Design the right front leg of a six-legged, 37 g toy drone. It plugs upward into a tapered blind socket whose mouth is 31.95 mm above the floor: 2.8 mm across there, narrowing by 1° a side, 4.7 mm deep, with a flat 1.0 mm from the axis on the side away from the foot. The boss round the socket is 4.4 mm across and ends flat at the mouth. The foot should meet the floor 60 to 75 mm out from the socket. Rotor blades sweep inboard of the socket, between 18 and 27 mm above the floor. In a tilted landing this leg alone may carry the toy's 0.36 N, and falls of 1 m are normal. A child of 8 fits it without tools. Yearly need: 100,000.

A leg that must spring in a fall and be fitted by a child suits PP, moulded in a straight-pull tool.

The peg is 4.5 mm long and follows the socket's taper. A full press fit would be too stiff for small hands, so it grips on three lands only: the flat and two 0.4 mm ribs at ±60°, each 0.03 mm proud of the socket's wall. Between them it is 0.05 mm clear. The flat also lets the leg in only one way round. I still expect a push of about 50 N, which needs testing.

A 4.8 mm pad under the peg bears on the boss's end, so that a landing doesn't drive the taper deeper.

From there the leg falls gently, then steeply. Its section is a low rounded back, up to 5.6 mm wide, over a keel 3.3 mm deep near the root and 0.5 mm at the foot, because the bending moment falls toward the floor. A flat forked claw, 1.2 mm thick, spreads the contact.

The model, in build123d:

```python
"""Right front leg."""

import math
from functools import cache
from build123d import *

SEAM_Z = 37.0  # pod seam, middle of the drive and underside of the guard ring's flange
DRAFT = 1.0
SLOPE = math.tan(math.radians(DRAFT))
WALL = 0.7  # of frame, pod and cowls
SKIRT_DEPTH = 4.0
SOCKET_D, PEG_D, PEG_FLAT, PEG_LENGTH = 4.4, 2.8, 1.0, 4.5
PEG_PRESS, PEG_PLAY, PEG_RIB, PEG_RIB_ANGLE = 0.06, 0.1, 0.4, 60  # a leg's peg is tight on its flat and two ribs, and clear between them
WING_THICK = 0.9
WING_ROOT_Z = SEAM_Z - SKIRT_DEPTH
LEG_SEAT_Z = WING_ROOT_Z - WING_THICK - 0.15
CLAW_THICK, LEG_BACK, KEEL_WIDTH, LEG_PAD = 1.2, 0.7, 1.4, 2.4
LEGS = {
    "front": ((66.6, -33), -52,
              [(0, 0, 30.7, 3.4, 2.8), (5, -1.8, 30.6, 5.4, 3.3), (20, -6, 27.5, 5.6, 2.9), (21.5, -6.2, 27.1, 4.8, 2.9), (26.5, -6.8, 26.3, 5, 2.8), (27.7, -6.9, 25.9, 3.4, 2.8), (32, -5.3, 23.4, 4.4, 2.7),
               (43, -2.8, 15.1, 4.2, 2.2), (44.2, -2.6, 14.2, 2.6, 2.2), (54, -0.7, 6.8, 3.4, 1.5), (55.2, -0.5, 5.8, 1.9, 1.5), (61.3, 0.7, 1.1, 2, 0.9), (63, 0.9, 0.6, 1.8, 0.5)],
              [(60.7, -0.6, 0.4), (60.7, 2.1, 0.6), (63.5, 2.9, 3), (70.8, -0.6, 0.4), (70, -1.9, 0.4), (64, 0.2, 0.5), (66.6, -2.8, 0.4), (65.4, -3.9, 0.4)]),
    "middle": ((72.3, -16), -8,
               [(0, 0, 30.7, 3.4, 2.0), (5, -0.8, 30.6, 3.4, 2.3), (16.5, -1.2, 27.8, 3, 2.3), (19.5, -1.7, 27.2, 3.2, 2.3), (20.7, -2.4, 26.9, 2, 2.3), (22, -3, 26.3, 3.6, 2.3), (23.2, -3.3, 25.4, 3, 2.3),
                (24.6, -3.7, 23.9, 4.6, 2.3), (25.8, -3.9, 22.5, 1.9, 2.3), (38.2, -1.5, 8, 2, 2), (39.2, -1.3, 6.8, 1.6, 1.9), (44, -0.6, 1.3, 1.7, 1.1), (45.3, -0.4, 0.6, 1.4, 0.5)],
               [(43.7, -1.8, 0.4), (43.7, 0.5, 0.4), (46.8, 3.3, 2), (50.9, 3.3, 0.5), (50.9, 1.8, 0.5), (47.6, 1.8, 1), (45.6, -1, 0.5), (50.9, -1.3, 0.5), (50.9, -2.9, 0.5), (45.5, -2.7, 2)]),
    "hind": ((73.9, 0), 54,
             [(0, 0, 30.7, 3.4, 3.2), (5, -4.8, 30.6, 4.6, 4.2), (11, -8, 29.1, 3.2, 4.2), (16, -7.3, 28.3, 3.6, 4.1), (19, -5, 27.8, 4.4, 4), (30, 1.3, 25.5, 5.4, 3.6), (32, 1.6, 25.1, 3, 3.5), (34, 0.8, 24.1, 2.6, 3.5),
              (43.5, 0, 16.2, 6, 3), (44.7, 0.3, 15.2, 3, 2.9), (54, 1, 7.5, 5, 2.1), (55.5, 0.7, 6.2, 3, 1.9), (61.3, 0.6, 1.1, 3.8, 0.9), (62.6, 0.6, 0.6, 3, 0.5)],
             [(60.7, -1.7, 0.5), (60.7, 3.2, 0.8), (66.6, 5.4, 0.5), (67.2, 3.9, 0.5), (63, 1.2, 0.7), (71.6, -0.1, 0.5), (71.6, -1.7, 0.5), (64, -2.8, 3)]),
}


def polar(r, angle):
    return r * math.cos(math.radians(angle)), r * math.sin(math.radians(angle))


def box_corners(x0, y0, x1, y1, r=0):
    return [(x0, y0, r), (x1, y0, r), (x1, y1, r), (x0, y1, r)]


def outline(corners, inset=0.0, z=0.0):
    """A face at height z from corners (x, y, radius), drawn in by inset all round."""
    points = [Vector(c[0], c[1], z) for c in corners]
    hand = math.copysign(1, sum(a.cross(b).Z for a, b in zip(points, points[1:] + points[:1])))
    bends = []
    for k, (point, corner) in enumerate(zip(points, corners)):
        come, go = (point - points[k - 1]).normalized(), (points[(k + 1) % len(points)] - point).normalized()
        turn = math.atan2(come.cross(go).Z, come.dot(go))
        left = Vector(0, 0, 1).cross((come + go).normalized())
        point = point + left * (hand * inset / math.cos(turn / 2))
        r = corner[2] if len(corner) > 2 else 0
        r = r and max(r - inset * hand * math.copysign(1, turn), 0.1)
        reach = r * math.tan(abs(turn) / 2)
        bends.append((point - come * reach, point + left * math.copysign(r / math.cos(turn / 2) - r, turn), point + go * reach, r))
    edges = []
    for k, (start, middle, end, r) in enumerate(bends):
        edges.append(Edge.make_line(bends[k - 1][2], start))
        if r:
            edges.append(Edge.make_three_point_arc(start, middle, end))
    return Face(Wire(edges))


def drafted(corners, z0, z1, inset0=0.0, inset1=None):
    """A solid on an outline from z0 to z1, which narrows by the draft unless inset1 is given."""
    inset1 = inset0 + SLOPE * abs(z1 - z0) if inset1 is None else inset1
    return Solid.make_loft([outline(corners, inset0, z0).outer_wire(), outline(corners, inset1, z1).outer_wire()], ruled=True)


def upright(face, low=-40, high=40):
    return Solid.extrude(Pos(0, 0, low) * face, (0, 0, high - low))


def post(at, d, z0, z1, draft=DRAFT):
    """A round post or pin, d across at its free end z1, which widens by the draft toward z0."""
    plane = Plane((*at, z0), z_dir=(0, 0, z1 - z0))
    height = abs(z1 - z0)
    if not draft:
        return Solid.make_cylinder(d / 2, height, plane)
    return Solid.make_cone(d / 2 + height * math.tan(math.radians(draft)), d / 2, height, plane)


def rib(start, end, z0, z1, thick=WALL):
    """An upright rib between two points of the plan, from its root at z0 to its edge at z1."""
    run = Vector(*end) - Vector(*start)
    place = Location(start, math.degrees(math.atan2(run.Y, run.X)))
    return place * drafted(box_corners(0, -thick / 2, run.length, thick / 2), z0, z1, -SLOPE * abs(z1 - z0) / 2, 0)


def flat_peg(d, z, length):
    """A keyed taper peg that stands on z: d across at its root, with a flat on its -x side."""
    flat = Plane((-PEG_FLAT - (d - PEG_D) / 2, 0, z), z_dir=(1, 0, -SLOPE))
    return post((0, 0), d - 2 * SLOPE * length, z, z + length).split(flat)


def leg_section(width, depth):
    """A low round back over a keel."""
    half = width / 2
    keel, flank = min(KEEL_WIDTH / 2, 0.8 * half), min(0.8, depth / 2)
    under = [(half, 0), (0.97 * half, -flank), (keel, -flank / 4), (keel, -flank), (0.9 * keel, -depth), (0.9 * keel, -depth), (0, -depth)]
    back = Edge.make_bezier((-half, 0), (-half, LEG_BACK * 4 / 3), (half, LEG_BACK * 4 / 3), (half, 0))
    return Face(Wire([back, Edge.make_bezier(*under), Edge.make_bezier(*[(-y, z) for y, z in reversed(under)])]))


def leg_peg():
    """Grips on three lands only."""
    tip = LEG_SEAT_Z + PEG_LENGTH
    core = post((0, 0), PEG_D - PEG_PLAY - 2 * SLOPE * PEG_LENGTH, LEG_SEAT_Z, tip)
    ribs = [rib((0, 0), polar(PEG_D, way * PEG_RIB_ANGLE), LEG_SEAT_Z, tip, PEG_RIB) for way in (1, -1)]
    with BuildPart() as peg:
        add(flat_peg(PEG_D + PEG_PRESS, LEG_SEAT_Z, PEG_LENGTH))
        chamfer(peg.faces().sort_by(Axis.Z)[-1].edges(), 0.3)
        add(core + ribs, mode=Mode.INTERSECT)
    return peg.part


@cache
def leg(kind, side):
    """A jointed leg along x, with its origin on the floor under the peg."""
    _, _, rows, claw = LEGS[kind]
    with BuildPart() as part:
        add(Solid.make_loft([(Plane.YZ.offset(x) * Pos(y, z) * leg_section(width, depth)).outer_wire() for x, y, z, width, depth in rows], ruled=True))
        add(upright(outline(claw), 0, CLAW_THICK))
        add(post((0, 0), SOCKET_D + 0.4, LEG_SEAT_Z - LEG_PAD, LEG_SEAT_Z, 0))
        add(leg_peg())
        if side < 0:
            mirror(about=Plane.XZ, mode=Mode.REPLACE)
    return part.part


result = leg('front', 1)
```
